Behind the output shaft of a robot's gearbox, a taper roller bearing has to be closed off, kept in oil, and backed up. Its preload is set by changing a shim from outside, with the gearbox still assembled.

Measured from the gear cover's machined outer face:
- The bearing's outer ring slides in a bore of 68.01, and its back lies 7 mm deep. A shim of 55 × 68, nominally 0.5 thick, lies on it.
- Everything that turns is within 55 mm diameter, level with the ring's back, and mustn't be touched.
- Four M5 threads on a radius of 41.5, 13 deep.
- Thrust: up to 12.5 kN outward, in a single blow.
- Oil inside, dust outside; 450 needed a year.

The cap is a flange with a spigot. The flange seats on the cover, and the spigot reaches in 7 − 0.5 = 6.5 mm, so it presses the shim on the outer ring alone. A 56 mm recess keeps it off the turning parts. Because the flange always lands metal to metal, only the shim decides the preload.

The spigot is 67.95 across and centres itself in the bore. An O-ring 2 mm thick lies in its groove, with a root of 64.8. That leaves (68.01 − 64.8) / 2 = 1.6 mm, a squeeze of a fifth. Sealing on the bore means a thicker or thinner shim changes nothing there.

Four M5 screws share 12.5 kN, 3.1 kN each, which is about 220 MPa. The flange is 96 across and 5 thick. All of it is round, so I turn it from 6061-T6 bar, drill the four holes in a jig and anodise it.

The model, in CadQuery:

```python
"""Bearing cap. z = 0 on the cover."""

import cadquery as cq

CLEAR = {3: 3.4, 4: 4.5, 5: 5.5, 6: 6.6, 8: 9, 10: 11}
EDGE = 0.5  # Every free edge has a lead-in

CASE_DEPTH = 80
COVER_H = 22
COVER_Z = -CASE_DEPTH
BEARING_CAP_D, BEARING_CAP_T = 96, 5  # over the output shaft's shim
OUTPUT_SHAFT_START = -95
SHIM_T = 0.5  # DIN 988; the output shaft's is picked for 0.03 of preload, and changed from outside

CAP_SPIGOT = OUTPUT_SHAFT_START - SHIM_T - COVER_Z + COVER_H
CAP_SPIGOT_D = 67.95
BEARING_CAP = [
    (0, -BEARING_CAP_T),
    (BEARING_CAP_D / 2 - EDGE, -BEARING_CAP_T),
    (BEARING_CAP_D / 2, -BEARING_CAP_T + EDGE),
    (BEARING_CAP_D / 2, -EDGE),
    (BEARING_CAP_D / 2 - EDGE, 0),
    (CAP_SPIGOT_D / 2, 0),
    (CAP_SPIGOT_D / 2, CAP_SPIGOT - EDGE),
    (CAP_SPIGOT_D / 2 - EDGE, CAP_SPIGOT),
    (28.5, CAP_SPIGOT),
    (28, CAP_SPIGOT - 0.5),
    (28, 1),
    (0, 1),
]
BEARING_CAP_GROOVE = (64.8, 1.5, 4.15)

root, low, high = BEARING_CAP_GROOVE
groove = cq.Workplane("XY", origin=(0, 0, low)).circle(root).circle(root / 2).extrude(high - low)

cap = (
    cq.Workplane("XZ")
    .polyline(BEARING_CAP)
    .close()
    .revolve(360, (0, 0, 0), (0, 1, 0))
    .cut(groove)
    .faces("<Z")
    .workplane(origin=(0, 0, -BEARING_CAP_T))
    .polarArray(41.5, 45, 360, 4)
    .hole(CLEAR[5])
)

result = cap
```
